Around the mouth of a 200 °C oven chamber, this plate closes the cabinet's front and carries the door. It fills 354 x 387 mm between partition, wrap, floor and roof; from its centreline, lower edge and front face, the chamber, 235 mm square with 9 mm corners, comes through centred 210 mm up, wearing a gasket 241 mm square with 12 mm corners that is pulled off forward, and 3.5 mm tapping screws enter the left side 11 mm back at heights 142, 192 and 362 and the front at 167 mm right, 210 up. Two hinge leaves, 80 mm high, reach 19 mm back on the left side, with M4 bolts 11 mm back at heights 58, 98, 234 and 274; opened 180 degrees, the door pulls the upper pin, 20 mm ahead of the face, with 50 N, or 175 N if leaned on. Yearly need: 400.

The hinges decide the thickness. With the door swung right round, its upper pin pries at the left flange from 31 mm ahead of the bolts. Beside their holes that gives 50 × 31 / (69 × 1.5² / 6) = 60 MPa in 1.5 mm steel; 1 mm would see 135 MPa, close to where soft DC01 can yield. Leaning on the door brings 210 MPa, to be tested.

All four edges turn back 20 mm, enough for the 19 mm of hinge leaf. The top and bottom flanges run the full width and close the corners. The bottom one rests on the floor and can be spot-welded there.

The opening is 243 mm square with 13 mm corners. It clears the gasket by 1 mm and the hot shell by 4 mm, so the chamber does not touch paint. Clinch nuts for the hinge bolts sit in 5.4 mm holes, and the tapping screws bite in 2.8 mm pilots.

The plate is laser-cut and folded, takes its clinch nuts and any spot welds while bare, and is then powder-coated.

CAD program (CadQuery, mm):

```python
"""Front plate.

The origin is the middle of the face, with x to the right, y up and z forward.
Heights such as AXIS_Z and HINGE_ZS count from the bench, 18 mm below the plate's lower edge.
"""

import cadquery as cq

SKIN = 1
PLATE = 1.5
HALF = 178
BOTTOM = 17
TOP = 406
INSIDE = HALF - SKIN
FLANGE, SCREW_LINE = 20, 11
CLINCH_M4 = 5.4
PILOT = 2.6
AXIS_Z = 228
ROOM = 229
WALL = 3
CORNER = 6
SHELL = ROOM + 2 * WALL
GASKET_LIP = 3
LEAF_PITCH = 40
HINGE_ZS = (272, 96)
MIDDLE_Z = (BOTTOM + TOP) / 2
HINGE_SCREWS = [(-SCREW_LINE, z + s * LEAF_PITCH / 2) for z in HINGE_ZS for s in (1, -1)]
SIDE_SCREWS = [(-SCREW_LINE, z) for z in (160, 210, 380)]


def fold(plane, a, length, depth, t):
    """Sheet folded into a channel, 2 * a wide, with its face on z = 0."""
    return (
        cq.Workplane(plane)
        .moveTo(a, -depth)
        .lineTo(a, -2 * t)
        .tangentArcPoint((-2 * t, 2 * t))
        .lineTo(-a + 2 * t, 0)
        .tangentArcPoint((-2 * t, -2 * t))
        .lineTo(-a, -depth)
        .lineTo(-a + t, -depth)
        .lineTo(-a + t, -2 * t)
        .tangentArcPoint((t, t))
        .lineTo(a - 2 * t, -t)
        .tangentArcPoint((t, -t))
        .lineTo(a - t, -depth)
        .close()
        .extrude(length / 2, both=True)
    )


def pan(w, h, depth, t):
    """A face on z = 0 with four flanges behind it."""
    body = fold("XZ", w / 2, h - 4 * t, depth, t).union(fold("YZ", h / 2, w - 4 * t, depth, t))
    # the flanges run on to close the corners
    base = cq.Workplane("XY", origin=(0, 0, -depth))
    ends = base.rarray(1, h - t, 1, 2).rect(w, t).extrude(depth - 2 * t)
    sides = base.rarray(w - t, 1, 2, 1).rect(t, h - 2 * t - 0.6).extrude(depth - 2 * t)
    return body.union(ends).union(sides)


def side_holes(places, d):
    """Cutters through the left flange, at (z from the face, height above the bench)."""
    return (
        cq.Workplane("YZ", origin=(-INSIDE - 1, 0, 0))
        .pushPoints([(0, z - MIDDLE_Z) for _, z in places])
        .circle(d / 2)
        .extrude(PLATE + 2)
        .translate((0, 0, 0))
    ) if False else (
        cq.Workplane("YZ", origin=(-INSIDE - 1, 0, -SCREW_LINE))
        .pushPoints([])
    ) if not places else (
        cq.Workplane("YZ", origin=(-INSIDE - 1, 0, 0))
        .pushPoints([(z - MIDDLE_Z, y) for y, z in places])
        .circle(d / 2)
        .extrude(PLATE + 2)
    )


front = pan(2 * INSIDE, TOP - BOTTOM - 2 * SKIN, FLANGE, PLATE)

gap = GASKET_LIP + 1  # round the chamber's mouth
mouth = (
    cq.Workplane("XY", origin=(0, AXIS_Z - MIDDLE_Z, -PLATE))
    .rect(SHELL + 2 * gap, SHELL + 2 * gap)
    .extrude(PLATE)
    .edges("|Z")
    .fillet(CORNER + WALL + gap)
)
front_screw = (
    cq.Workplane("XY", origin=(HALF - SCREW_LINE, AXIS_Z - MIDDLE_Z, -PLATE - 1))
    .circle((PILOT + 0.2) / 2)
    .extrude(PLATE + 2)
)

result = (
    front.cut(mouth)
    .cut(side_holes(HINGE_SCREWS, CLINCH_M4))
    .cut(side_holes(SIDE_SCREWS, PILOT + 0.2))
    .cut(front_screw)
)
```
